Two levers of a cable cutter turn on this bolt, which also holds their faces together so that the blades don't part. Measured from its seat in the front lever, at the floor of a recess 15 mm wide and 1 mm deep, it passes 5 mm of 8.5 mm bore to the joint face, then 4 mm of the same bore in the rear lever, 3 mm of M8 × 0.75 thread there, and a 4 mm lock nut. The rear lever and bolt turn together; the front lever turns on the bolt through 54°. The pivot force is 2.8 kN across the joint. All play must be set to 0.02 mm from the nut's side and reset as the faces wear, and nothing may stand more than 11.7 mm from the joint face on either side. Volume: 20,000 a year, for damp vans.

I make the bolt from 23MnB4, cold headed with a rolled thread and hardened, because 20,000 a year pays for the heading tools and wastes little steel. Journal and shoulder are ground, and plating keeps off rust. The corner between them has a radius of 0.3 mm, because no grinding wheel leaves it sharp. With 0.01 mm of clearance all round, that radius would ride on a sharp-edged bore and hold the head about 0.2 mm off its seat. I therefore ask the front lever's designer for a 0.5 mm chamfer at the mouth of the bore, which clears it and leaves the head a ring 2 mm wide to bear on.

The journal is 8.48 mm, a running fit, and 7.52 mm long, so it bears in both levers right across the joint face. Shear there is 2,800 / 56 = 50 MPa. The thread's 8 mm is smaller than the bore, so it passes through the front lever freely. A 7.5 mm neck forms its run-out and ends 0.75 mm before the tapped part, which is the reserve for wear. The bolt is 15.9 mm long so that it can use it all: its tip starts 10.88 mm from the joint face, and 0.75 mm of wear on the front lever brings it to 11.63 mm, inside the 11.7 mm limit. A bolt of 16.5 mm, which would stand out of the nut, would reach that limit after 0.22 mm of wear. The tip starts 0.1 mm inside the nut, where a screwdriver up to 7 mm wide still reaches the slot.

The 13.5 mm head leaves 0.75 mm all round in its recess and is a low dome without a drive. The bolt is set by a 1.2 mm slot in its tip, where a screwdriver can hold it while a spanner jams the nut.

The model, in CadQuery:

```python
"""Pivot bolt."""

import cadquery as cq

END_PLAY = 0.02  # all the play of the joint, set by turning the bolt and locked by the nut
PLATE_T = 6
RECESS_DEPTH = 1
SEAT = PLATE_T - RECESS_DEPTH
HEAD_D, HEAD_RIM, DOME_D, DOME_R, CROWN_D, HEAD_H, BREAK = 13.5, 1, 12.4, 6, 9.5, 2.3, 0.3
JOURNAL_D = 8.48
UNDERHEAD_R = 0.3  # left by the grinding wheel; a 0.5 mm chamfer on the front lever's bore clears it
PILOT_L = 2.5
THREAD_D, THREAD_PITCH, BLANK_D = 8, 0.75, 7.5  # M8 x 0.75, in the rear lever and the nut
JOURNAL_L, BOLT_L = SEAT + END_PLAY + PILOT_L, 15.9  # after 0.75 mm of wear the tip is still within 11.7 mm of the joint face
DRIVE_W, DRIVE_DEPTH = 1.2, 1.6  # a screwdriver's slot in the bolt's tip


def bolt_head():
    """The head's outline, from its bearing face round to the axis."""
    return (
        cq.Workplane("XZ")
        .moveTo(HEAD_D / 2, 0)
        .lineTo(HEAD_D / 2, HEAD_RIM - BREAK)
        .lineTo(HEAD_D / 2 - BREAK, HEAD_RIM)
        .lineTo(DOME_D / 2, HEAD_RIM)
        .radiusArc((CROWN_D / 2, HEAD_H), -DOME_R)
        .lineTo(0, HEAD_H)
    )


part = bolt_head().lineTo(0, 0).close().revolve(360, (0, 0, 0), (0, 1, 0))
for d, start, end in (
    (JOURNAL_D, 0, JOURNAL_L),
    (BLANK_D, JOURNAL_L, JOURNAL_L + THREAD_PITCH),
    (THREAD_D, JOURNAL_L + THREAD_PITCH, BOLT_L),
):
    part = part.union(cq.Workplane("XY", origin=(0, 0, -start)).circle(d / 2).extrude(start - end))

# The corner between journal and head
reach = JOURNAL_D / 2 + UNDERHEAD_R
corner = cq.selectors.BoxSelector((-reach, -reach, -UNDERHEAD_R), (reach, reach, UNDERHEAD_R), boundingbox=True)
part = part.edges(corner).fillet(UNDERHEAD_R)

part = part.faces("<Z").edges().chamfer(2 * BREAK)
part = part.cut(cq.Workplane("XY", origin=(0, 0, -BOLT_L)).box(2 * THREAD_D, DRIVE_W, 2 * DRIVE_DEPTH))

result = part
```
